- Slides in a lock's key plug. It keeps the plug from turning until the right key holds it flush.
- Datum: the plug's axis; x is the sliding direction, and the key lifts toward -x.
- The plug is 8 mm in diameter and turns in an 8.25 mm bore. The wafer's slot is 3.4 mm wide and 1.0 mm high.
- Grooves in the case, 3.7 mm wide, reach x 4.7 and -4.75.
- At this wafer the keyway is 3.76 mm along x and 1.36 mm wide. The right key's lifting edge stands at x -1.07. An uncut blade stands 0.45 mm further.
- A coil spring, 1.3 mm in diameter, lies along x at 2.35 mm from the centre line. It seats at x -1.7 and pushes toward +x, over a length of 2.25 to 3.5 mm. Its pocket in the plug is 1.5 mm in diameter and open toward +x, and a way 0.95 mm high joins it to the wafer's slot.
- Must slide freely after 5,000 openings, in damp.
- 500,000 a year.

This is a flat piece with a window, so it is blanked from strip and tumbled. Brass C260 doesn't rust and slides well on the plug.

The ends are arcs of 7.8 mm diameter. With the right key in, they lie inside the 8 mm plug and the plug can turn. Without it, the spring pushes the wafer 0.8 mm out into one groove. An uncut blade lifts it 0.45 mm too far, into the other.

The strip is 0.8 mm thick and the wafer 3.2 mm wide, for 0.2 mm of play each way in the slot. The window's lifting edge is at x -1.07, where the key's edge stands. Its far edge, at x 2.75, clears the back of the blade when the wafer is overlifted. At 1.45 mm wide, it leaves webs of about 0.9 mm on both sides.

An ear 1 mm wide reaches 2.9 mm from the centre line, and the spring presses on its flank at x 1. Corners are rounded to 0.25 mm for the punch.

The part in OpenSCAD (millimetres):

```openscad
// Middle wafer.

$fn = 96;

PLAY = 0.2;
END_PLAY = 0.15;
DRAFT = 1;
LEAN = tan(DRAFT);
PLUG_D = 8;

// for the 1 mm blade of the 007 master key, sizes assumed
BLADE_H = 3.4;
KEYWAY_W = 1.1;
KEYWAY_H = 3.5;
KEYWAY_TOP = 10.6;

// the blade's height at each wafer; the high tip traps a turned key
MIDDLE = 0;
LOW = 1;
BITTING = [2.95, 2.55, 3.35];  // middle, low, high
WAFER_Z = [3.2, 5.8, 8.4];
WAFER_W = 3.2;
WAFER_T = 0.8;
WAFER_R = 0.25;
WAFER_CUTS = [for (i = [0 : 2]) BITTING[i] - KEYWAY_H / 2 - LEAN * (KEYWAY_TOP - WAFER_Z[i])];
OVERLIFT = BLADE_H - BITTING[LOW];
EAR_X = 1;
EAR_W = 1;
EAR_TIP = 2.9;

// Rounds the inner corners, then the outer ones
module fillet(r) {
    offset(r = r) offset(delta = -r)
        offset(r = -r) offset(delta = r)
            children();
}

// Drawn flush with the plug. The key lifts it toward -x
module wafer(cut) {
    r = (PLUG_D - PLAY) / 2;
    window_h = KEYWAY_W + PLAY + END_PLAY;

    linear_extrude(WAFER_T)
        fillet(WAFER_R)
            difference() {
                union() {
                    // body
                    intersection() {
                        circle(r);
                        square([2 * r + 1, WAFER_W], center = true);
                    }
                    // ear
                    translate([EAR_X, 0])
                        square([EAR_W, EAR_TIP]);
                }
                // window
                translate([-cut, -window_h / 2])
                    square([cut + KEYWAY_H / 2 + OVERLIFT + END_PLAY, window_h]);
            }
}

wafer(WAFER_CUTS[MIDDLE]);
```
